The shoulder joint of a robot arm is driven through a reducer, and this is the belt pulley on the reducer's input shaft. It needs 60 teeth for a 3 mm pitch HTD belt, 9 mm wide. Measure from the reducer's front face. The shaft is 34 mm in diameter, from a collar at 4.5 mm to its end at 40.6 mm, with a flat 0.5 mm deep along it. The belt runs between 31 and 40.6 mm. Up to 10 mm the pulley sits in a 62 mm bore; from there to 15 mm it is ringed by screw heads that leave 65 mm free. The motor's pulley guides the belt on the outer side. Peak torque is 2.7 N m, reversing, at 2,050 rpm. 1,500 a year, and we can't cut gears.

The belt runs 26.5 mm out from the shaft's collar, so the pulley is mostly hub: 46 mm in diameter and 25.5 mm long, seated on the collar. That leaves a 6 mm wall round the 34 mm bore, enough thread for two M4 set screws halfway along. One bears on the shaft's flat and one stands at 90°. The bore is also bonded, since the load reverses.

The only rim is on the reducer's side, 59.5 mm across and 1 mm thick, which passes the 62 mm bore. The outer side stays open, because the motor's pulley guards it and the belt has to go on there. Peak pull is 2.7 N m / 28.6 mm = 94 N over 9 mm of belt.

It is turned from aluminium bar. The grooves are cut one by one with a 2 mm round cutter, their tips are rounded by 0.3 mm, and the whole is hard anodised against wear.

The part in CadQuery (millimetres):

```python
"""Wheel 60."""

import math
import cadquery as cq

BORE_EDGE = 0.3
BELT_PITCH = 3
PITCH_LINE = 0.38
PULLEY_RIM = 1.6
RIM_THICK = 1
GROOVE_D, GROOVE_DEEP, TIP_ROUND = 2, 1.3, 0.3  # the groove is that of a 2 mm cutter, 0.15 wider than the standard one
SET_SCREWS = (0, 90)  # each hub is bonded to its shaft, and has one set screw on the flat and one across it

# The driven pulley; z = 0 is the reducer's front face, and z runs outward along the shaft.
count = 60
shoulder, bore, teeth_from, tip = 4.5, 34, 31, 40.6
hub_d = bore + 12
rim = teeth_from - RIM_THICK
screw, screw_z = 4, (shoulder + rim) / 2

pitch_r = count * BELT_PITCH / math.tau
tip_r = round(pitch_r - PITCH_LINE, 2)
rim_d = math.floor(4 * (tip_r + PULLEY_RIM)) / 2
groove_r = tip_r - GROOVE_DEEP + GROOVE_D / 2

teeth = (
    cq.Sketch()
    .circle(tip_r)
    .parray(groove_r, 0, 360, count)
    .circle(GROOVE_D / 2, mode="s")
    .reset()
    .vertices()
    .filter(lambda v: abs(math.hypot(v.X, v.Y) - tip_r) < 0.01)
    .fillet(TIP_ROUND)
    .reset()
)

pulley = (
    cq.Workplane("XY", origin=(0, 0, shoulder))
    .circle(hub_d / 2)
    .extrude(rim - shoulder)
    .faces(">Z")
    .workplane()
    .circle(rim_d / 2)
    .extrude(RIM_THICK)
    .faces(">Z")
    .workplane()
    .placeSketch(teeth)
    .extrude(tip - teeth_from)
    .faces(">Z")
    .workplane()
    .hole(bore)
    .edges("%CIRCLE")
    .filter(lambda e: abs(e.radius() - bore / 2) < 0.01)
    .chamfer(BORE_EDGE)
)

set_screw_hole = (
    cq.Workplane("YZ", origin=(bore / 2 - 1, 0, screw_z))
    .circle(screw / 2)
    .extrude((hub_d - bore) / 2 + 1.4)
)
for turn in SET_SCREWS:
    pulley = pulley.cut(set_screw_hole.rotate((0, 0, 0), (0, 0, 1), turn))

result = pulley
```
